When a tracked machine turns, the upper run of its belt can drift inward against the aluminium body. Something has to stand between them and take the rubbing of wet, gritty rubber at up to 25 m/min. Heights are from the ground. The belt's inner edge runs 10.5 mm from the body wall, from 120.5 mm up to 136 mm. The wall has M4 threads, 6 mm deep, at 130 mm height: one midway between the drum axes and one 150 mm to each side. The drums' axes are 416 mm apart and 68 mm high. Their guide discs, 123 mm across, turn 6 to 10 mm from the wall, and one of them can shift 7.5 mm toward the middle. We'd fit 800 a year.

A plain wearing strip is enough, so it is sawn from HDPE flat bar, which slides well on wet rubber and doesn't corrode. No mould is needed.

It is 8 mm thick, which leaves the belt 2.5 mm of free running before it touches. At 21 mm high it reaches from 122 to 143 mm, so it meets most of the carcass's edge and the whole height of the tread blocks, with 7 mm to spare above.

The length of 338 mm comes from the guide discs, which turn partly in the same plane. With the movable drum shifted fully inward, the strip's lower corner is still 1 mm clear of its disc.

Three M4 screws hold it. Their countersinks are 1 mm deeper than the heads need, so the belt has to wear away a millimetre of plastic before it can reach steel.

CAD program (build123d, mm):

```python
"""Guide strip, drawn lying on its back: x runs along the belt from midway between the drums' axes, y is the height from the ground and z the distance from the wall."""

from build123d import *

CLEAR = {3: 3.4, 4: 4.5, 5: 5.5, 6: 6.6, 8: 9.0}
SINK = 2.24  # head of an ISO 10642 screw, in diameters
STRIP_L, STRIP_T, STRIP_H, STRIP_TOP, STRIP_SCREW_YS, STRIP_SCREW_Z = 338, 8, 21, 143, (-150, 0, 150), 130
STRIP_SUNK = 1
UP = (Align.CENTER, Align.CENTER, Align.MIN)

with BuildPart() as strip:
    with Locations((0, STRIP_TOP - STRIP_H / 2)):
        Box(STRIP_L, STRIP_H, STRIP_T, align=UP)
    with Locations(*[(y, STRIP_SCREW_Z, STRIP_T) for y in STRIP_SCREW_YS]):
        CounterSinkHole(CLEAR[4] / 2, 4 * SINK / 2 + STRIP_SUNK, counter_sink_angle=90)

result = strip.part
```
